This leg holds up the low end of a draining table, two per table and 300 a year. From the centre of its lower end, the top frame's underside lies 725 mm up at the leg's outer edge and rises 0.875% inward; two hollow rails, 40 mm square, meet two adjoining faces, centred 55 mm up; and a closed sleeve of 22 mm diameter reaches 36 mm up inside from the plate below. It carries 727 N, and 436 N sideways at the foot when the loaded table is dragged, and hot wash water must not get in.

Square 304 tube, 40 x 40 x 2 mm, gives flat faces flush with the rails and 36 mm of room inside for the 22 mm sleeve.

Dragging is the hard case. Between the lower rails and the top frame the leg bends as a post held at both ends: 436 N x 690 mm / 2 = 150 N·m. Over a section modulus of 3.54 cm³ that is about 43 MPa.

Both ends are sawn square, 725 mm apart. The sloping frame then touches the outer edge and stands 0.35 mm off the inner one, which the weld fills, so no angled cut is needed.

Two 5 mm holes, 55 mm up on adjoining faces, lead argon into the lower rails while they are welded. The rails cover them afterwards, and the frame above and the plate below shut the ends.

The part in FreeCAD (millimetres):

```python
"""Front leg."""

import FreeCAD as App
import Part
from FreeCAD import Vector

TUBE, TUBE_R = 40, 3
TUBE_WALL = 2
FRONT_LEG = 725
PURGE_D = 5  # argon passes from tube to tube through holes that the joints cover
RAIL_UP = 55  # from the leg's end to the middle of the lower rails
LEG_HOLES = [
    (Vector(TUBE / 2, 0, RAIL_UP), Vector(-1, 0, 0)),
    (Vector(0, TUBE / 2, RAIL_UP), Vector(0, -1, 0)),
]
length = FRONT_LEG
w = TUBE
h = TUBE
wall = TUBE_WALL
r = TUBE_R
holes = LEG_HOLES


def rounded_bar(width, depth, radius):
    bar = Part.makeBox(width, depth, length, Vector(-width / 2, -depth / 2, 0))
    upright = [e for e in bar.Edges if abs(e.tangentAt(e.FirstParameter).z) > 0.9]
    return bar.makeFillet(radius, upright)


bore = rounded_bar(w - 2 * wall, h - 2 * wall, r - wall)
part = rounded_bar(w, h, r).cut(bore)
for at, inward in holes:
    part = part.cut(Part.makeCylinder(PURGE_D / 2, wall, at, inward))

result = part
Part.show(result)
```
